- Left upright of the middle stage in a three-stage forklift mast. It rolls in the outer rail, and the inner stage rolls in it.
- Datum: ground z = 0 with the mast down, in mm.
- Foot at z = 135. An end cap, 12 thick, finishes at z = 2,905 and is held by two M8 screws.
- Both tracks take rollers of 109.5. Its own two rollers sit on weld-in stubs with 20 pilots, at z = 192 and 755.
- The rail stands 20 behind the outer track's centreline; its rollers must run on that line.
- At z = 2,850 the front face carries a bronze pad on two M6 screws, 20 and 45 from the pad's rubbing end. That end stands 3.5 beyond the flange tips.
- Bending: about 8 kN m fore and aft.
- 30 a year.

A 109.5 roller wants a track of 110 with stout flanges. Rolled S355 mast channel gives this ready-made: 150 by 60 with 20 walls. Its section modulus is 166,000 mm³, so 8 kN m causes 48 MPa.

The rail is sawn to 2,758 mm, which leaves room for the cap. Two M8 threads in the upper ends of the flanges hold it.

The roller stubs fit 20.5 holes in the web, 57 and 620 mm above the foot. They lie 20 mm forward of the rail's own middle, which puts the rollers on the outer track's line.

Two M6 threads in the front flange take the pad, 43.5 and 18.5 mm from the rail's back. They are blind, so the track inside stays smooth.

Sawing, drilling and tapping are all it needs. It is painted after welding.

The model, in FreeCAD:

```python
"""Middle rail left. Z runs up from its foot, which stands 135 above the ground; +X is the truck's front, and FRONT (-Y) points out of the rail's back."""

import math
import FreeCAD as App
import Part
from FreeCAD import Vector

RAIL_W, RAIL_H, RAIL_T = 150, 60, 20  # one channel serves reach and mast
STUB_PILOT = 20
RAIL_GAP = 4
STAGGER = 20
NESTED_Z = 135
MIDDLE_TOP = 2905
MIDDLE_ROLLER_Z = (192, 755)
RAIL_CAP_T, RAIL_CAP_SCREWS = 12, [(s * 64, 35) for s in (-1, 1)]
MAST_PAD_SCREWS = [(20, 0), (45, 0)]
MAST_PAD_Z = 2850
SIDE_PLAY = 0.5
PITCH = {3: 0.5, 4: 0.7, 5: 0.8, 6: 1, 8: 1.25, 10: 1.5, 12: 1.75, 16: 2, 20: 2.5}
CORE = {3: 2.5, 4: 3.3, 5: 4.2, 6: 5, 8: 6.8, 10: 8.5, 12: 10.2, 16: 14}
FRONT = Vector(0, -1, 0)
UP = Vector(0, 0, 1)


def bore(shape, d, depth, points, way):
    """Holes into the face that looks along way."""
    return shape.cut([Part.makeCylinder(d / 2, depth, Vector(*p), way * -1) for p in points])


def tapped(shape, m, depth, points, way):
    """Blind threads, drilled three pitches deeper."""
    shape = bore(shape, m, depth, points, way)
    return bore(shape, CORE[m], depth + math.ceil(3 * PITCH[m]), points, way)


def level(z, points):
    return [(x, y, z) for x, y in points]


def channel(length):
    """The rolled track: back on y = 0, flanges toward +Y."""
    outer = Part.makeBox(RAIL_W, RAIL_H, length, Vector(-RAIL_W / 2, 0, 0))
    inner = Part.makeBox(RAIL_W - 2 * RAIL_T, RAIL_H, length, Vector(-RAIL_W / 2 + RAIL_T, RAIL_T, 0))
    return outer.cut(inner)


def nested_rail(foot, top, rollers, offset):
    """A rail with pilot holes for two roller stubs, offset to lie in the middle of the next track; a cap closes its top."""
    length = top - RAIL_CAP_T - foot
    p = channel(length)
    p = bore(p, STUB_PILOT + 0.5, RAIL_T, [(offset, 0, z - foot) for z in rollers], FRONT)
    return tapped(p, 8, 22, level(length, RAIL_CAP_SCREWS), UP)


front = 1

rail = nested_rail(NESTED_Z, MIDDLE_TOP, MIDDLE_ROLLER_Z, front * STAGGER)
rail = tapped(rail, 6, 12, [(front * RAIL_W / 2, RAIL_H + RAIL_GAP - SIDE_PLAY - x, MAST_PAD_Z - NESTED_Z) for x, _ in MAST_PAD_SCREWS], Vector(front, 0, 0))

result = rail
Part.show(result)
```
